This is the end piece of a robot arm, where tools are bolted on. Its front, z = 0, is an ISO 9409-1-50-4-M6 face. The last joint's flange meets it 30.5 mm behind, with an 85.9 mm pilot 2 mm long, a 67.6 mm spigot 4.5 mm longer, ten M3 screws on a 76 mm circle, in two groups of five at 25° steps, and one M3 screw from the side for the angle, midway between the groups on the dowel hole's side and 26 mm behind the front.

Inside goes a 54 mm circuit board, 14 mm behind the front, on two M3 screws 44 mm apart. An M8 socket looks out sideways 13.5 mm behind the front. A sealed M12 socket sits in the middle of the tool face, where it mustn't obstruct other tools; its head is 18 mm across and 1.5 mm thick with one flat, 7.5 mm from its middle on the dowel hole's side, and its nut is 14 mm across flats. The joint can twist the bracket with 69 N m. Keep within 95 mm diameter; splashes must stay out. 3,000 a year.

Both ends are round and must be true to each other, so the bracket is turned from 6061, 90 mm across; the pockets are milled.

The standard fixes the front: a 63 mm boss, a 31.5 mm recess, four M6 threads on 50 mm and a 6 mm dowel hole. Round the recess the floor is 12 mm thick. The M6 holes are 10 mm deep and their ends are milled flat, so 2 mm stay closed against water; the point of a usual 5 mm drill would go 1.5 mm deeper and leave only 0.5 mm. At 69 N m each M6 screw carries 690 N sideways.

The M12 socket's head is sunk flush into the recess floor, so any standard tool still fits. A matching flat in its pocket keeps it from turning while the nut is tightened from behind.

The rear is a 68 mm room with 11 mm walls, thick enough for the ten M3 threads. Two bosses, 2 mm high, hold the board. At the side a flat pocket of 26 × 14 mm shelters the M8 socket, and a 14 mm well behind it gives its lead room to bend.

The part in CadQuery (millimetres):

```python
"""Tool bracket. The tool face is z = 0 and looks along +z; a sealed socket for the gripper lies flush and clocked in the floor of its recess"""

from math import cos, radians, sin, sqrt
import cadquery as cq

TOOL_OFFSET = 92.2
PITCH = {3: 0.5, 6: 1}
LEAD_IN, EDGE_BREAK = 0.4, 0.3
FLANGE_ANGLES = [side + step for side in (90, 270) for step in (-50, -25, 0, 25, 50)]
ALIGN_DEPTH = 2.5

r = 45
out = 61.7  # origin to the rim that the output flange mates with
thread, bolt_r, thread_depth = 3, 38, 7
pilot_r, recess, bore_r = 43, 2, 34
align_r, align_length = 44.4, 12  # seat of the alignment screw's head

BRACKET_HIGH = TOOL_OFFSET - out
TOOL_BOSS, TOOL_RECESS, TOOL_BOLT_R, TOOL_DOWEL, TOOL_DEEP = 63, 31.5, 25, 6, 6  # ISO 9409-1-50-4-M6
BRACKET_SHOULDER, BRACKET_CHAMFER = 3, 4
SOCKET_FLAT, SOCKET_Z, SOCKET_RECESS = 39, -13.5, (26, 14, 2.2)
SOCKET_ANGLE = 172
BRACKET_FLOOR = 12
FLANGE_SOCKET = 12
FLANGE_SOCKET_HEAD, FLANGE_SOCKET_FLAT, FLANGE_SOCKET_PLAY = (18, 1.5), 7.5, 0.1  # the flat sets which way the lead of the gripper's angled plug leaves
NUT_WELL = (24, 1.5)
BOARD_BOSS = 2
BOARD_BOSS_R = 22


def polar(r, angle):
    return (r * cos(radians(angle)), r * sin(radians(angle)))


def facing_down(z):
    """A workplane at height z that looks along -z"""
    return cq.Workplane(cq.Plane(origin=(0, 0, z), xDir=(1, 0, 0), normal=(0, 0, -1)))


def tapped(places, thread, depth):
    """Blind tapped holes from the workplane down, drilled two pitches deeper than their thread."""
    threads = places.circle(thread / 2).extrude(-depth)
    drilled = places.circle((thread - PITCH[thread]) / 2).extrude(-depth - 2 * PITCH[thread])
    return threads.union(drilled)


def socket_head(z, play=0):
    """The head of the gripper's socket, with one flat at +x"""
    r, flat = FLANGE_SOCKET_HEAD[0] / 2 + play, FLANGE_SOCKET_FLAT + play
    half = sqrt(r**2 - flat**2)
    return (
        cq.Workplane("XY", origin=(0, 0, z))
        .moveTo(flat, half)
        .threePointArc((-r, 0), (flat, -half))
        .close()
        .extrude(-FLANGE_SOCKET_HEAD[1])
        .edges("|Z")
        .fillet(3.2 + play)
    )


hole_r, well_r, nut_seat = FLANGE_SOCKET / 2 + FLANGE_SOCKET_PLAY, NUT_WELL[0] / 2, NUT_WELL[1] - BRACKET_FLOOR
port_floor = recess - BRACKET_HIGH

bracket = (
    cq.Workplane("XZ")
    .polyline([
        (well_r, nut_seat), (hole_r, nut_seat), (hole_r, -TOOL_DEEP),
        (TOOL_RECESS / 2, -TOOL_DEEP), (TOOL_RECESS / 2, -LEAD_IN), (TOOL_RECESS / 2 + LEAD_IN, 0),
        (TOOL_BOSS / 2 - LEAD_IN, 0), (TOOL_BOSS / 2, -LEAD_IN), (TOOL_BOSS / 2, -BRACKET_SHOULDER),
        (r - BRACKET_CHAMFER, -BRACKET_SHOULDER), (r, -BRACKET_SHOULDER - BRACKET_CHAMFER),
        (r, -BRACKET_HIGH + EDGE_BREAK), (r - EDGE_BREAK, -BRACKET_HIGH),
        (pilot_r + LEAD_IN, -BRACKET_HIGH), (pilot_r, -BRACKET_HIGH + LEAD_IN), (pilot_r, port_floor),
        (bore_r, port_floor), (bore_r, -BRACKET_FLOOR), (well_r, -BRACKET_FLOOR),
    ])
    .close()
    .revolve(360, (0, 0), (0, 1))
)
bracket = bracket.cut(socket_head(-TOOL_DEEP, FLANGE_SOCKET_PLAY))

# port: ten threads and the alignment screw
flange_bolts = facing_down(port_floor).pushPoints([polar(bolt_r, angle) for angle in FLANGE_ANGLES])
bracket = bracket.cut(tapped(flange_bolts, thread, thread_depth))
alignment_seat = cq.Workplane("YZ", origin=(align_r, 0, port_floor + ALIGN_DEPTH))
bracket = bracket.cut(alignment_seat.circle(1.5).extrude(-align_length))
bracket = bracket.cut(alignment_seat.circle(3).extrude(8))

# tool face
bracket = bracket.cut(tapped(cq.Workplane("XY").polarArray(TOOL_BOLT_R, 45, 360, 4), 6, 8))
bracket = bracket.cut(
    cq.Workplane("XY").center(TOOL_BOLT_R, 0).circle(TOOL_DOWEL / 2).extrude(-TOOL_DEEP)  # H7
)

socket = cq.Workplane("YZ", origin=(SOCKET_FLAT, 0, SOCKET_Z))
socket_recess = socket.rect(*SOCKET_RECESS[:2]).extrude(10).edges("|X").fillet(SOCKET_RECESS[2])
lead_well = cq.Workplane("XY", origin=(bore_r - 7.5, 0, SOCKET_Z + 5)).circle(7).extrude(-10)  # well for the socket's lead
socket_hole = socket.circle(4).extrude(-12)  # M8 x 1
for tool in (socket_recess, lead_well, socket_hole):
    bracket = bracket.cut(tool.rotate((0, 0, 0), (0, 0, 1), SOCKET_ANGLE))

# bosses of the board
bosses = facing_down(-BRACKET_FLOOR - BOARD_BOSS).pushPoints([(0, BOARD_BOSS_R), (0, -BOARD_BOSS_R)])
bracket = bracket.union(bosses.circle(3).extrude(-BOARD_BOSS))
bracket = bracket.cut(tapped(bosses, 3, 5.5))

result = bracket
```
